This is the last rotating piece of a welding robot's wrist: it carries the 3 kg torch, is driven by a pinion, and lets an 18 mm torch cable bow as it passes through. The clear way must be at least 38 mm.

Positions run back from the tool face. Seal, 60 × 72 × 8: 3 to 11 mm. Front bearing, 60 × 78 × 10: 12 to 22. Rear bearing, 50 × 65 × 7: 47 to 54. The pinion, module 1 with 17 teeth, lies from 27 to 41 mm, its axis 50 mm away. The room between the bearings is 88 mm in bore.

The torch's adapter fits over the front end with a 60.1 mm bore, 2 mm deep. It has six M4 screws on a 51 mm circle and a 4 mm dowel midway between two of them.

Torque is 5 N m rated, 10 peak; speed 520°/s. Play shows at the end of the torch's contact tip, 46 mm off the axis, where ±0.1 mm is allowed. Yearly need: 1,000.

Gear, journals and tool face are one piece, so no joint adds play. The 50 mm centre distance gives 2 × 50 − 17 = 83 teeth. Their 85 mm tip circle clears the room by 1.5 mm.

The bore is 42 mm. This leaves a 4 mm wall at the rear bearing and 9 mm at the front, where the 51 mm screw circle lies in mid-wall with 2.5 mm of metal on each side of the M4 threads.

Shoulders of 64 and 53 mm locate the two bearings. The teeth are 12 mm wide, inside the pinion's 14. Peak load on them is 10 / 0.0415 = 241 N, which quenched and tempered 42CrMo4 carries without a hard case.

That choice protects accuracy. The piece is turned from treated tube, its journals are ground, and the teeth are hobbed last, running on those journals. No later quench can move them. They are thinned by 0.03 mm for backlash.

The part in CadQuery (millimetres):

```python
"""Hollow flange. Its axis is z and its tool face looks up at z = 200, so a place 12 mm back from that face is at z = 188."""

import math
import cadquery as cq

PITCH = 0.7  # M4
TAP_RUN_OUT = 4  # pitches of core hole under a blind thread
REAM_RUN_OUT = 0.6
DRILL_POINT = 140
TIGHT = 0.01


def ring(count, pcd, start=0):
    turns = [math.radians(start + k * 360 / count) for k in range(count)]
    return [(pcd / 2 * math.cos(t), pcd / 2 * math.sin(t)) for t in turns]


FLANGE_FACE = 200
T_MODULE = 1
T_WHEEL = 83
BACKLASH = 0.03  # off the gear's teeth
T_TEETH = (160, 172)
YOKE_FRONT = 178
FLANGE_D, FLANGE_BORE = 60, 42
FLANGE_OUTSIDE = [(49, 146), (50 + TIGHT, 146.5), (50 + TIGHT, 153), (53, 153), (53, T_TEETH[0]), (T_WHEEL - 6, T_TEETH[0]), (T_WHEEL - 6, T_TEETH[1]), (64, T_TEETH[1]),
                  (64, YOKE_FRONT), (FLANGE_D + TIGHT, YOKE_FRONT), (FLANGE_D + TIGHT, FLANGE_FACE - 0.6), (FLANGE_D - 0.8, FLANGE_FACE)]
FLANGE_INSIDE = [(FLANGE_BORE + 3, 146), (FLANGE_BORE, 148), (FLANGE_BORE, FLANGE_FACE)]
TOOL_SCREWS, TOOL_DOWEL = ring(6, 51), ring(1, 51, 30)  # tool face: six M4 and a 4 mm dowel on a 51 mm circle
SCREW_D, SCREW_DEPTH = 4, 9
DOWEL_D, DOWEL_DEPTH = 4, 5


def turn(profile):
    """Revolves a profile of (diameter, level), closed along the z axis."""
    points = [(0, profile[0][1]), *((d / 2, z) for d, z in profile), (0, profile[-1][1])]
    return cq.Workplane("XZ").polyline(points).close().revolve(360, (0, 0), (0, 1))


def teeth(module, count, start, end):
    """A spur gear with 20 degree involute teeth, one of them on +x."""
    pitch, pressure = module * count / 2, math.radians(20)
    base, root, tip = pitch * math.cos(pressure), pitch - 1.25 * module, pitch + module

    def flank(r, tooth, hand):
        roll = math.acos(base / r)
        angle = 2 * math.pi * tooth / count + hand * ((math.pi * module / 2 - BACKLASH) / 2 / pitch + math.tan(pressure) - pressure - math.tan(roll) + roll)
        return r * math.cos(angle), r * math.sin(angle)

    outline = cq.Workplane("XY", origin=(0, 0, start)).moveTo(*flank(root, 0, -1))
    for k in range(count):
        outline = (
            outline.threePointArc(flank(pitch, k, -1), flank(tip, k, -1))
            .lineTo(*flank(tip, k, 1))
            .threePointArc(flank(pitch, k, 1), flank(root, k, 1))
            .lineTo(*flank(root, k + 1, -1))
        )
    return outline.close().extrude(end - start)


piece = turn(FLANGE_OUTSIDE).union(teeth(T_MODULE, T_WHEEL, *T_TEETH)).cut(turn(FLANGE_INSIDE))

# tapped holes, each with its core hole and drill point
core = SCREW_D - PITCH
deep = SCREW_DEPTH + TAP_RUN_OUT * PITCH
point = deep + core / 2 / math.tan(math.radians(DRILL_POINT / 2))
tapped = turn([(SCREW_D, 0), (SCREW_D, -SCREW_DEPTH), (core, -SCREW_DEPTH), (core, -deep), (0, -point)][:4] + [(0, -point)]) if False else (
    cq.Workplane("XZ")
    .polyline([(0, 0), (SCREW_D / 2, 0), (SCREW_D / 2, -SCREW_DEPTH), (core / 2, -SCREW_DEPTH), (core / 2, -deep), (0, -point)])
    .close()
    .revolve(360, (0, 0), (0, 1))
)
for x, y in TOOL_SCREWS:
    piece = piece.cut(tapped.translate((x, y, FLANGE_FACE)))

# reamed dowel hole
piece = (
    piece.faces(">Z").workplane(origin=(0, 0, FLANGE_FACE))
    .pushPoints(TOOL_DOWEL).circle(DOWEL_D / 2).cutBlind(-DOWEL_DEPTH)
    .pushPoints(TOOL_DOWEL).circle(DOWEL_D / 2 - 0.1).cutBlind(-DOWEL_DEPTH - REAM_RUN_OUT)
)

result = piece
```
